- Joins one landing leg to the underside of a drone's 3 mm belly plate.
- Datum O: where the leg's axis meets the plate's underside. The leg leans 16.5 degrees outward from vertical.
- The leg is an 18 mm tube with a 1 mm wall. Its upper end stops 12 mm below O along its axis. A 3.4 mm cross hole, square to the plane of lean, lies 20 mm from that end.
- Four M4 screws come down through the plate on a 24 mm square, centred 3 mm outboard of O. They reach 7 mm below the plate.
- A hard landing puts 300 N upward on the foot, 79 mm outboard of O.
- The leg must not rattle, and must come out with one screw removed.
- 240 needed each year; used outdoors.

A round part with one slanted face suits the lathe. I turn it from 6061, slit it, then face and tap it on an angle plate at 16.5 degrees. The plate stays flat and the leg still leans.

The bore is 18.1 mm and holds 33 mm of leg against a shoulder. A 1 mm saw slit runs up both sides, so an M3 cross bolt draws the 3 mm wall onto the tube. The same bolt passes through the leg and keeps it from pulling out.

The flange is 44 mm across. Its underside lies 13 mm below O, which leaves about 9 mm of metal at the outboard screws, where the slant makes it thinnest. That covers their 7 mm reach. On a hard landing the flange pivots on its outer edge, and the two inboard screws each pull about 250 N, little for M4.

The model, in build123d:

```python
"""Leg socket. The origin is O. z runs up the leg's axis and +x points outboard, so here the leg stands upright and the plate's face slants."""

import math
from functools import cache
from build123d import *

CLEAR = {2: 2.4, 2.5: 2.9, 3: 3.4, 4: 4.5, 5: 5.5, 6: 6.6}


def mirrored(x, y, at=(0, 0)):
    return [(at[0] + sx * x, at[1] + sy * y) for sx, sy in ((1, 1), (-1, 1), (-1, -1), (1, -1))]


def polar(radius, angle):
    return radius * math.cos(math.radians(angle)), radius * math.sin(math.radians(angle))


LEG_SPLAY = 16.5
SOCKET_R, SOCKET_FLANGE, SOCKET_L, SOCKET_STOP, SOCKET_PIN_Z = 22, 13, 45, 12, -32
SOCKET_HOLES, SOCKET_SLIT = mirrored(12, 12, (3, 0)), (1, 80, -17)  # slit: width, the saw's diameter, its end
SOCKET = [(9.05, -SOCKET_L, 0.5), (12, -SOCKET_L, 0.5), (12, -SOCKET_FLANGE), (SOCKET_R, -SOCKET_FLANGE, 0.5), (SOCKET_R, 7), (7, 7), (7, -SOCKET_STOP), (9.05, -SOCKET_STOP)]
UP, DOWN = (Align.CENTER, Align.CENTER, Align.MIN), (Align.CENTER, Align.CENTER, Align.MAX)


def chamfered(profile):
    """A turned profile's corner points, with its chamfers."""
    points = []
    for k, (r, z, *edge) in enumerate(profile):
        if not edge:
            points.append((r, z))
            continue
        for other in (profile[k - 1], profile[(k + 1) % len(profile)]):
            share = edge[0] / math.hypot(other[0] - r, other[1] - z)
            points.append((r + (other[0] - r) * share, z + (other[1] - z) * share))
    return points


def turn(profile, plane=Plane.XY, mode=Mode.ADD):
    """Revolves a profile about the plane's normal."""
    with BuildSketch(Plane(plane.origin, plane.x_dir, -plane.y_dir)) as section:
        Polygon(*chamfered(profile), align=None)
    revolve(section.sketch, Axis(plane.origin, plane.z_dir), mode=mode)


def rod(d, length, plane=Plane.XY, at=((0, 0),), mode=Mode.ADD):
    """Cylinders that stand on a plane; a negative length goes into it."""
    with Locations(*[plane * Pos(*p) for p in at]):
        Cylinder(d / 2, abs(length), align=UP if length > 0 else DOWN, mode=mode)


def drill(d, depth, plane, at=((0, 0),)):
    rod(d, -depth, plane, at, Mode.SUBTRACT)


def radial(angle, radius, z):
    """A plane on the side of a round piece, looking outward."""
    return Plane((*polar(radius, angle), z), (0, 0, 1), (*polar(1, angle), 0))


SOCKET_FACE = Plane((0, 0, 0), (polar(1, LEG_SPLAY)[0], 0, -polar(1, LEG_SPLAY)[1]), (polar(1, LEG_SPLAY)[1], 0, polar(1, LEG_SPLAY)[0]))


@cache
def make_leg_socket():
    slit, saw, end = SOCKET_SLIT
    with BuildPart() as socket:
        turn(SOCKET)
        rod(saw, slit, Plane.XZ.offset(-slit / 2), [(0, end - saw / 2)], Mode.SUBTRACT)  # the cross bolt draws it shut on the leg
        split(bisect_by=SOCKET_FACE, keep=Keep.BOTTOM)
        drill(4, 20, SOCKET_FACE, SOCKET_HOLES)
        drill(CLEAR[3], 30, radial(90, 15, SOCKET_PIN_Z))
    return socket.part


result = make_leg_socket()
```
